Two upright plates hold a small camera in a drone's nose, one on each side, and let it be tilted by hand from level to 40 degrees up and clamped there. Measured from the tilt axis, the lower deck's top face is 19.7 mm below, with a slot 6.04 mm long through its 3 mm, centred 0.5 mm forward. The upper deck, 2 mm thick, has its underside 10.3 mm above and a like slot 7.5 mm aft. Both slots are 2.7 mm wide. The camera takes an M2 screw in each side, and its 14 mm lens reaches 10.8 mm forward of the axis. Posts leave 2.75 mm beside the camera. The nose often meets the ground first, and 10,000 plates are wanted yearly.

The plate should go in without screws of its own, so it stands on tabs and the upper deck clamps it. I rout it from 2.5 mm 6061 aluminium, which leaves 0.25 mm to the posts, and anodise it.

Both tabs are 6 mm long, with 0.04 mm of play in their slots, and end flush with the decks' far faces. Between its shoulders the plate is 30.04 mm high, 0.04 mm more than the gap, so the upper deck bears on it when screwed down. Notches of 0.9 mm radius beside each tab let the shoulders seat flat, where a cutter would otherwise leave a fillet.

A plain 2.2 mm hole takes the M2 screw that is both pivot and clamp. At that height the front edge stands about 2 mm ahead of a level lens and takes a knock first. Below, the outline draws back to a foot about 15 mm long on the deck.

The part in build123d (millimetres):

```python
"""Camera plate. Drawn flat: its x is the drone's y, running aft, its y the drone's z, up from the floor. The tilt axis is at (CAMERA_Y, CAMERA_Z)."""

from build123d import *

FOOT_H = 2
BRACE_T = 3
ARM_T = 7
MIDDLE_T = 3
TOP_T = 2
SIDE_T = 2.5
STANDOFF_L = 30
Z_ARM = FOOT_H + BRACE_T
Z_MIDDLE = Z_ARM + ARM_T
Z_DECK = Z_MIDDLE + MIDDLE_T
Z_TOP = Z_DECK + STANDOFF_L
Z_PAD = Z_TOP + TOP_T
M2_CLEAR = 2.2
CAMERA_Y = -92
CAMERA_Z = 34.7
SIDE_TOP = Z_TOP + 0.04  # proud of the standoffs, so that the top plate clamps the camera plates
SIDE_EDGE = [(-100, Z_DECK), (-82, Z_DECK), (-82.5, 31), (-78.5, 40), (-78.5, SIDE_TOP), (-102.5, SIDE_TOP, 11), (-105.5, 33), (-97, 27), (-98, 21.5, 8), (-101, 18)]
TAB_L = 6
LOWER_TAB_Y = -92.5
UPPER_TAB_Y = -84.5
RELIEF_R = 0.9


def rounded(points, radius):
    """A polygon with all its corners rounded; a point's third number is a radius of its own."""
    area = sum(a[0] * b[1] - a[1] * b[0] for a, b in zip(points, points[1:] + points[:1]))
    points = points if area > 0 else points[::-1]
    with BuildSketch() as sketch:
        with BuildLine():
            FilletPolyline(*[p[:2] for p in points], radius=[(*p, radius)[2] for p in points], close=True)
        make_face()
    return sketch.sketch


with BuildPart() as plate:
    with BuildSketch() as plan:
        add(rounded(SIDE_EDGE, 1.5))
        for y, z, depth in ((LOWER_TAB_Y, Z_DECK, MIDDLE_T), (UPPER_TAB_Y, SIDE_TOP, Z_PAD - SIDE_TOP)):
            with Locations((y, z)):
                RectangleRounded(TAB_L, 2 * depth, 0.5)
                with GridLocations(TAB_L + 2 * RELIEF_R, 0, 2, 1):
                    Circle(RELIEF_R, mode=Mode.SUBTRACT)
    extrude(amount=SIDE_T)
    with Locations((CAMERA_Y, CAMERA_Z)):
        Hole(M2_CLEAR / 2)

result = plate.part
```
